- Connects a clamped mains wire to a circuit board; under 30 mA flows.
- Datum: clamp screw's axis, z = 0 on the clamp body's floor, wire from the -y side.
- The screw's 2.5 mm tip presses down at (0, 0), z 5.0, with about 800 N. The wire is squeezed up from below.
- A steel cage surrounds this spot: 4 mm wide inside, y -2.3 to 2.6, its inner floor at z 1.0 when open. Wires need 2.5 mm above that floor.
- A moulded lip guides the wire as far as y -1.6.
- The body's floor is 1.2 mm thick, with a slot 1.52 mm wide at y 3.1 to 4.3.
- Under it lies a 1.6 mm board with a 2.2 mm plated hole at y 3.7, for soldering.
- Must stay in the body until soldered.
- Quantity: 400,000 a year.

The current is tiny, so pressure and soldering decide the material. Brass solders well once tinned, and the screw's tip loads it with 800 / 4.9 = 163 MPa, which cold-rolled C260 can carry.

I blank it from 1.2 mm strip and bend it once, with a 1 mm inside radius. The tongue is 3 mm wide, 0.5 mm clear of the cage on each side, and leaves 2.8 mm for the wire. It begins at y -1.5, right behind the moulded lip, so a wire meets no step. The screw presses straight above the wire, so the tongue is mainly squeezed, not bent.

The leg's shoulders stand on the body's floor. Below them the tail narrows to 1.6 mm, 0.08 mm more than the slot, and so holds by itself until it is soldered. Its diagonal is 2.0 mm, which passes the 2.2 mm hole, and it stands 1.4 mm out behind the board.

The part in build123d (millimetres):

```python
"""Terminal bar. The tongue lies in the cage; the leg stands on the body's floor, and the tail is pressed into it and soldered in the board.
Here z = 0 is the board's upper face, 1.2 mm below the brief's datum; x and y are the brief's."""

from build123d import *

CAGE_T = 1
OPENING = 2.8
BAR_W = 3
BAR_T = 1.2
BAR_R = 1
BAR_Y = 3.7
BAR_TIP = -1.5
TAIL_W = 1.6
BODY_FLOOR = 1.2
TAIL = 3
ON_PLANE = (Align.CENTER, Align.CENTER, Align.MIN)
BAR_TOP = BODY_FLOOR + CAGE_T + OPENING + BAR_T

level = BAR_TOP - BAR_T / 2
with BuildPart() as bar:
    with BuildLine(Plane.YZ):
        FilletPolyline((BAR_Y, BODY_FLOOR), (BAR_Y, level), (BAR_TIP, level), radius=BAR_R + BAR_T / 2)
    with BuildSketch(Plane.XY.offset(BODY_FLOOR)), Locations((0, BAR_Y)):
        Rectangle(BAR_W, BAR_T)
    sweep()
    with Locations((0, BAR_Y, -TAIL)):
        Box(TAIL_W, BAR_T, TAIL + BODY_FLOOR, align=ON_PLANE)

result = bar.part
```
